The front equipment of a cleaning machine needs one level carrier, top at z = 161. Coordinates: x centreline, y from the drive axle (rear positive), z floor.

It holds a laser scanner at (0, −533), four M4 on 44 × 32; M16 floor sensors at (±200, −522) and (±378, −225); M12 switches at (±145, −535) and (−62, −550); the bumper's M6 rubber mounts at (±105, −536) and (±375, −190); and side rails, M5 at (±382, −153). The hood, inner face at y = −572, hangs on two pegs at x = ±110, z = 182.

Welded to it are side frames, 3 thick from x = ±249, with tenons at y = −340 and −170; a 38 mm square beam across the top at y = −445; and two 4.8 mm legs passing down at x = ±40, y −549 to −509. Two brush motors rise through this level, out to x = ±243, y −374 to −240. Behind, the drive wheels, x ±280 to ±340, reach forward to y = −125, and the chassis begins at y = −100. Wet; 400 yearly.

The brush motors decide the outline. The plate is a U, open behind y = −420 between x = ±246, so the motors rise with 3 mm to spare at the sides. Its two arms run back beside the opening and carry the side sensors, the bumper's rear mounts and the rails.

It is 3 mm S355, laser-cut and powder coated with the frame. The beam across the top stiffens the front and, cut to fit between the side frames, sets them apart for welding. Notches in the opening's edges stop the frames' tenons outward and lengthwise; slots hold the two legs sideways, and their backs lie against the beam.

The front edge stops at y = −562, inside the hood. Two tabs, 24 wide, fold up there to lie 0.25 mm behind the hood's inner face and carry its pegs. Everything else bolts through plain holes, so a sensor or switch can be changed without touching a weld.

CAD program (CadQuery, mm):

```python
"""Nose plate."""

import math
import cadquery as cq

T3, T5, T6 = 3.04, 4.76, 6.35  # sheet and plate gauges
BEND_R = {T3: 3.2}
SIDES = (1, -1)  # left, right
Z = cq.Vector(0, 0, 1)
CASTOR_H = 155
FLANK_R, FLANK_X, FLANK_Z = 8000, 424, -160  # each flank is part of one sphere: its radius and its outermost point
FLANK_IN = 252  # the flanks' inner faces
NOSE_BACK = 100  # the nose's plan is widest here
NOSE_ROWS = [(130, -578, 3.4), (200, -578, 3.4), (300, -574, 3.35), (470, -556, 3.2), (570, -541, 3.1), (700, -513, 2.85), (840, -473, 2.6), (950, -440, 2.4), (1030, -415, 2.27)]  # z, y of the tip, fullness
HOOD_WALL = 4
LIP_AT = (110, 182)
SILL_MID = 202
SOLE_Z = CASTOR_H + T6
NOSE_PLAN, NOSE_GAP = [(130, -562), (290, -522, 200), (385, -345, 500), (400, -135, 10), (262, -135, 10), (262, -101), (246, -101)], -420
NOSE_BOBBINS, RAIL_X, RAIL_SPAN = [(105, -536), (375, -190)], 382, 355
NOSE_DROPS = [(200, -522), (378, -225)]
BUMPER_SWITCH, HOOD_SWITCH = (145, -535), (-62, -550)
TIP_Y = -535
TIP_HALF = 40
SCANNER_Y, SCANNER_BOLTS = -533, 44
TENON = 30
TENON_PLAY = 0.15
SIDE_TENONS = (-340, -170)
TAB_GAP = 0.25


def both_halves(half):
    """The corners of a symmetric outline from those of its half at +u."""
    return [*half, *[(-c[0], *c[1:]) for c in reversed(half) if c[0]]]


def faired(rows, at, column=1):
    """A column of a table, read on a smooth curve through its rows."""
    k = max(i for i in range(len(rows) - 1) if i == 0 or rows[i][0] <= at)
    rate = lambda i: (rows[min(i + 1, len(rows) - 1)][column] - rows[max(i - 1, 0)][column]) / (rows[min(i + 1, len(rows) - 1)][0] - rows[max(i - 1, 0)][0])
    step = rows[k + 1][0] - rows[k][0]
    t = (at - rows[k][0]) / step
    return (1 + 2 * t) * (1 - t) ** 2 * rows[k][column] + t * (1 - t) ** 2 * step * rate(k) + t * t * (3 - 2 * t) * rows[k + 1][column] + t * t * (t - 1) * step * rate(k + 1)


def solve(function, low, high):
    """Where a function changes its sign between low and high."""
    for _ in range(40):
        middle = (low + high) / 2
        low, high = (middle, high) if function(middle) * function(low) > 0 else (low, middle)
    return low


def mirrored(spots):
    """Each (u, v) on the left, then on the right."""
    return [(side * u, v) for u, v in spots for side in SIDES]


def tab(seat, t, z, width, beyond, stem):
    """A tab bent up from a level sheet (top at z), so that its outer face lies in seat; stem is the flat that joins it to the sheet."""
    out, r = cq.Vector(seat.zDir.x, seat.zDir.y, 0).normalized(), BEND_R[t]
    lean = math.asin(seat.zDir.z)
    rise = (seat.origin.z - z - r - (r + t) * math.sin(lean)) / math.cos(lean)
    root = seat.origin - seat.yDir * rise - seat.zDir * (r + t) - Z * r
    bend = math.pi / 2 + lean
    s, c = math.sin(bend), math.cos(bend)
    leg = rise + beyond
    on_bend = lambda radius, angle: (radius * math.sin(angle), r - radius * math.cos(angle))
    return (
        cq.Workplane(cq.Plane(root, out, out.cross(Z)))
        .moveTo(-stem, 0)
        .lineTo(0, 0)
        .threePointArc(on_bend(r, bend / 2), on_bend(r, bend))
        .line(leg * c, leg * s)
        .line(t * s, -t * c)
        .line(-leg * c, -leg * s)
        .threePointArc(on_bend(r + t, bend / 2), (0, -t))
        .lineTo(-stem, -t)
        .close()
        .extrude(width / 2, both=True)
        .faces(">Z")
        .edges("<X or >X")
        .fillet(3)
    )


def flank_x(z):
    return FLANK_X - FLANK_R + math.sqrt(FLANK_R**2 - (z - FLANK_Z) ** 2)


def oval(turn, half, tip, full):
    """A point of the nose's plan, turn degrees round from its tip."""
    s, c = math.sin(math.radians(turn)), math.cos(math.radians(turn))
    r = (abs(s) ** full + abs(c) ** full) ** (-1 / full)
    return half * r * s, NOSE_BACK - (NOSE_BACK - tip) * r * c


def hood_face(turn, z):
    """The hood's inner face, which is plain around the lip."""
    return cq.Vector(*oval(turn, flank_x(z) - HOOD_WALL, faired(NOSE_ROWS, z) + HOOD_WALL, faired(NOSE_ROWS, z, 2)), z)


def seat_on(surface, u, v, up=0):
    """The plane that touches surface(u, v), moved up along its normal; x is level."""
    normal = (surface(u + 0.05, v) - surface(u - 0.05, v)).cross(surface(u, v + 0.3) - surface(u, v - 0.3)).normalized()
    return cq.Plane(surface(u, v) + normal * up, Z.cross(normal), normal)


LEG_SPAN = (TIP_Y - 14, TIP_Y + 26)

# flat sheet, drawn on its top face
corners = both_halves([*NOSE_PLAN, (NOSE_PLAN[-1][0], NOSE_GAP, 15)])
plate = cq.Workplane("XY", origin=(0, 0, SOLE_Z)).polyline([c[:2] for c in corners]).close().extrude(-T3)
for x, y, radius in [c for c in corners if len(c) == 3]:
    plate = plate.edges("|Z").edges(cq.selectors.NearestToPointSelector((x, y, SOLE_Z - T3 / 2))).fillet(radius)

# slots for the tenons of the flanks and of the tip's legs
plate = (
    plate.pushPoints(mirrored([((NOSE_PLAN[-1][0] + FLANK_IN) / 2, y) for y in SIDE_TENONS]))
    .rect(FLANK_IN - NOSE_PLAN[-1][0] + 2 * TENON_PLAY, TENON + 2 * TENON_PLAY)
    .cutBlind(-T3)
    .pushPoints(mirrored([(TIP_HALF + T5 / 2, sum(LEG_SPAN) / 2)]))
    .rect(T5 + 2 * TENON_PLAY, LEG_SPAN[1] - LEG_SPAN[0] + 2 * TENON_PLAY)
    .cutBlind(-T3)
)

plate = (
    plate.pushPoints(mirrored(NOSE_BOBBINS))
    .hole(6.6)
    .pushPoints(mirrored([(RAIL_X, SILL_MID - RAIL_SPAN)]))  # front ends of the side rails
    .hole(5.5)
    .pushPoints(mirrored([(SCANNER_BOLTS / 2, SCANNER_Y + side * (SCANNER_BOLTS - 12) / 2) for side in SIDES]))
    .hole(4.5)
    .pushPoints(mirrored(NOSE_DROPS))
    .hole(16.4)
    .pushPoints(mirrored([BUMPER_SWITCH]) + [HOOD_SWITCH])
    .hole(12.4)
)

# tabs under the hood's lip
lip_turn = solve(lambda u: hood_face(u, LIP_AT[1]).x - LIP_AT[0], 0, 88)
lip = tab(seat_on(hood_face, lip_turn, LIP_AT[1], -TAB_GAP), T3, SOLE_Z, 24, 10, 10)
lip = lip.cut(cq.Workplane(seat_on(hood_face, lip_turn, LIP_AT[1])).circle(6.6 / 2).extrude(-T3 - 1))

result = plate.union(lip).union(lip.mirror("YZ"))
```
